- Holds power supplies low down in a four-legged stand, 900 x 600 outside.
- Datum: centre of the stand, at the top of its lower rails. The rails are 40 wide and run flush with all four outer sides.
- Legs 80 square fill the corners, with inner faces at x = ±370 and y = ±220 and vertical edges of R3.
- It's lowered between the standing legs before the upper rails go on.
- Load 300 N, worst in the middle; 1 mm of sag is fine.
- Spills of water or isopropanol can drip on it.
- 300 a year, at low cost.

Rails on all four sides mean that a plain board can simply lie there. I use the whole 900 x 600, so that every outer edge has a rail under it, and notch the corners round the legs. The notches clear the leg faces by 3, enough to lower the board by hand, and they also stop it from sliding off.

MDF 18 thick is cheap, but stiff enough only at first. As a strip 734 wide over the 520 between the long rails, with E = 3,000 N/mm², it sags 300 × 520³ / (48 × 3,000 × 734 × 18³/12) = 0.8 mm when loaded. But power supplies stay for years, and MDF creeps: with a creep factor of 2.25 indoors, the sag grows to 0.8 × (1 + 2.25) = 2.6 mm, which misses the 1 mm by 1.6. So the board is birch plywood, also 18 thick. With E = 7,000 N/mm² and a creep factor of 0.8, that ends at 0.8 × 3,000 / 7,000 × (1 + 0.8) = 0.6 mm. It costs more than MDF, but needs no ribs or further rail under it.

The router cuts the outline. Its cutter leaves R4.5 in the notches, which still clears the legs' R3 edges. The upper edges are chamfered 1, and the outer corners rounded 2. Plywood soaks up spills, most of all at its cut edges, so all faces and edges are sealed and painted.

The part in OpenSCAD (millimetres):

```openscad
// Shelf.

$fn = 96;

LENGTH = 900;
WIDTH = 600;
MODULE = 40;
LEG = 2 * MODULE;
SHELF_T = 18;  // birch plywood, as MDF would creep too far
SHELF_GAP = 3;
SHELF_CHAMFER = 1;
SHELF_R = 2;
NOTCH_R = 4.5;  // the router's cutter rounds the notches

notch = LEG + SHELF_GAP;
eps = 0.125;

module four_corners() {
    for (i = [0, 1], j = [0, 1])
        mirror([i, 0, 0]) mirror([0, j, 0]) children();
}

// rounded board with its top edges chamfered
module board(length, width) {
    hull()
        four_corners()
            translate([length / 2 - SHELF_R, width / 2 - SHELF_R, 0]) {
                cylinder(h = SHELF_T - SHELF_CHAMFER, r = SHELF_R);
                translate([0, 0, SHELF_T - SHELF_CHAMFER])
                    cylinder(h = SHELF_CHAMFER, r1 = SHELF_R, r2 = SHELF_R - SHELF_CHAMFER);
            }
}

// fills the inner corner of a notch up to the cutter's radius
module notch_fillet() {
    translate([LENGTH / 2 - notch + NOTCH_R, WIDTH / 2 - notch + NOTCH_R, 0])
        difference() {
            translate([-2 * NOTCH_R, -2 * NOTCH_R, 0])
                cube([2 * NOTCH_R, 2 * NOTCH_R, SHELF_T]);
            translate([0, 0, -eps])
                cylinder(h = SHELF_T + 2 * eps, r = NOTCH_R);
            translate([0, 0, SHELF_T - SHELF_CHAMFER])
                cylinder(h = SHELF_CHAMFER + eps, r1 = NOTCH_R, r2 = NOTCH_R + SHELF_CHAMFER + eps);
        }
}

module shelf() {
    union() {
        board(LENGTH, WIDTH - 2 * notch);
        board(LENGTH - 2 * notch, WIDTH);
        four_corners() notch_fillet();
    }
}

shelf();
```
